- Turns one lifting screw of a warehouse robot; three of these gears share one central gear.
- Central gear: 93 teeth, module 2, 20 degrees, 16 mm wide, 138 mm from the screw's axis. When the lift is level, one of its teeth points straight at each screw.
- Screw: 18 mm seat with a 6 mm key that stands 2.5 mm proud and then points away from the central gear.
- The gear fills the 16 mm between a 26 mm collar above and a thrust bearing, 17 x 30, below. It passes on the screw's load, up to 1.6 kN.
- A 5 mm pin, 30 mm from the axis on the key's side, must lock the gear while the lift is put together.
- A guard runs round it, 48.5 mm from the axis.
- Torque: 2.4 N m, or 25 N m in a jam; 113 rpm, greased.
- Yearly need: 600.

Centre distance and module leave no choice of tooth count: 138 mm at module 2 makes 138 teeth in all, so 45 here. The odd number helps. With a tooth on the keyway, a gap lies exactly opposite, where the central gear's tooth comes in. So the gear is hobbed with a tooth set on the keyway, and a 5 mm hole at radius 30 takes the pin.

In a jam the tooth force is 25 / 0.045 = 556 N. On a 16 mm face that bends the root with about 43 MPa, low for C45. The teeth are induction hardened against wear and thinned by 0.1 mm for backlash.

The body is a plain disc with flat faces, since it also works as a spacer under the collar. Its tips reach 47 mm, inside the guard. The 18 mm bore is ground last, after hardening, and its keyway is 2.8 mm deep, 0.3 mm clear of the key.

The model, in CadQuery:

```python
"""Screw gear."""

import math
import cadquery as cq


def polar(r, angle):
    return cq.Vector(r * math.cos(math.radians(angle)), r * math.sin(math.radians(angle)), 0)


SIDES = (-1, 1)
LEAD_IN = 0.5
MODULE = 2
SCREW_TEETH = 45
BACKLASH = 0.1
GEAR_W = 16
GEAR_BORE = 18
KEY = (6, 14)
TIMING_D, TIMING_R = 5, 30  # a pin through gear and base clocks each screw while it is meshed


def gear_outline(teeth):
    """Involute teeth of 20 degrees with round roots; one tooth is centred on +x."""
    pitch_r = MODULE * teeth / 2
    base_r, root_r, tip_r = pitch_r * math.cos(math.radians(20)), pitch_r - 1.25 * MODULE, pitch_r + MODULE
    involute = lambda r: math.degrees(math.tan(a := math.acos(min(base_r / r, 1))) - a)
    half = lambda r: 90 / teeth - math.degrees(BACKLASH / 2 / pitch_r) + involute(pitch_r) - involute(r)
    foot_r = root_r + 0.36 * MODULE
    flank = [(r, half(r)) for r in (foot_r + (tip_r - foot_r) * k / 5 for k in range(6))]
    root = min(half(foot_r) + math.degrees(0.36 * MODULE / root_r), 175 / teeth)
    tooth = []
    for s in SIDES:
        tooth.append(cq.Edge.makeSpline([polar(r, s * a) for r, a in flank]))
        tooth.append(
            cq.Edge.makeTangentArc(polar(root_r, s * root), polar(1, s * (root - 90)), polar(foot_r, s * half(foot_r)))
        )
    tooth.append(cq.Edge.makeThreePointArc(polar(tip_r, -half(tip_r)), polar(tip_r, 0), polar(tip_r, half(tip_r))))
    tooth.append(
        cq.Edge.makeThreePointArc(polar(root_r, root), polar(root_r, 180 / teeth), polar(root_r, 360 / teeth - root))
    )
    return cq.Wire.assembleEdges(
        [edge.rotate(cq.Vector(0, 0, 0), cq.Vector(0, 0, 1), k * 360 / teeth) for k in range(teeth) for edge in tooth]
    )


def keyed_gear(teeth, width, bore, key, key_depth):
    keyway = cq.Workplane("XY").box(bore / 2 + key_depth, key, width, centered=(False, True, False))
    return (
        cq.Workplane("XY")
        .add(gear_outline(teeth))
        .toPending()
        .extrude(width)
        .faces(">Z")
        .workplane(origin=(0, 0, width))
        .hole(bore)
        # chamfered mouths of the bore
        .edges(cq.selectors.BoxSelector((-1, -1, -1), (1, 1, width + 1)))
        .chamfer(LEAD_IN)
        .cut(keyway)
    )


GEAR_KEYWAY = 2.8

gear = (
    keyed_gear(SCREW_TEETH, GEAR_W, GEAR_BORE, KEY[0], GEAR_KEYWAY)
    .faces(">Z")
    .workplane(origin=(0, 0, GEAR_W))
    .pushPoints([(TIMING_R, 0)])
    .hole(TIMING_D)
)

result = gear
```
